Please design the horizontal member of the steel stand under a palletizing robot arm. The stand has four upright square tubes, 120 x 120 x 10 mm, centred on the corners of a 910 mm square. Your member joins two neighbouring uprights, whose facing sides are 790 mm apart. Four of these members lie directly under the stand's 30 mm top plate and support it. Four more tie the uprights together with their centres 250 mm above the floor.

When the robot brakes hard, each end is bent by up to 1.4 kNm, in either direction, millions of times. A blocked swing can bring 3 kNm once. The stand works indoors and is painted. We need 3,200 a year, all alike.

The load is reversed bending at the ends, so I want depth, a closed section and a simple joint. A square tube of 120 x 120 x 8 mm gives a section modulus of about 113 cm³. Then 1.4 kNm makes 1,400 / 113 = 12 MPa, and the single 3 kNm blow 27 MPa. The tube itself is hardly loaded; the welds at its ends are what the low stress protects.

The member is as wide as the uprights, and its flat top bears on the plate. It is sawn square to 790 mm and welded to both uprights, with no holes, notches or end plates. The same piece then serves in the upper and the lower frame. S355 is a usual grade for structural tube and welds without preheating at this wall; the stress alone would allow a weaker one.

The model, in build123d:

```python
"""Table rail."""

from build123d import *

LEG_AT = 455
LEG = 120
RAIL_HIGH = 120
RAIL_WALL = 8
CUT = Mode.SUBTRACT
MIDDLE = ((0, 0),)


def ahead(x=0, y=0, z=0):
    return Plane((x, y, z), (0, 1, 0), (1, 0, 0))


def slab(plane, long, wide, start, end, r=0, spots=MIDDLE, mode=Mode.ADD, taper=0):
    with BuildSketch(plane.offset(start)) as sketch:
        with Locations(*spots):
            RectangleRounded(long, wide, r) if r else Rectangle(long, wide)
    return extrude(sketch.sketch, end - start, dir=plane.z_dir, taper=taper, mode=mode)


RAIL_LONG = 2 * LEG_AT - LEG
long = RAIL_LONG
high = RAIL_HIGH
wall = RAIL_WALL

with BuildPart() as tube:
    slab(ahead(), LEG, high, -long / 2, long / 2, 2 * wall)
    slab(ahead(), LEG - 2 * wall, high - 2 * wall, -long / 2, long / 2, wall, mode=CUT)

result = tube.part
```
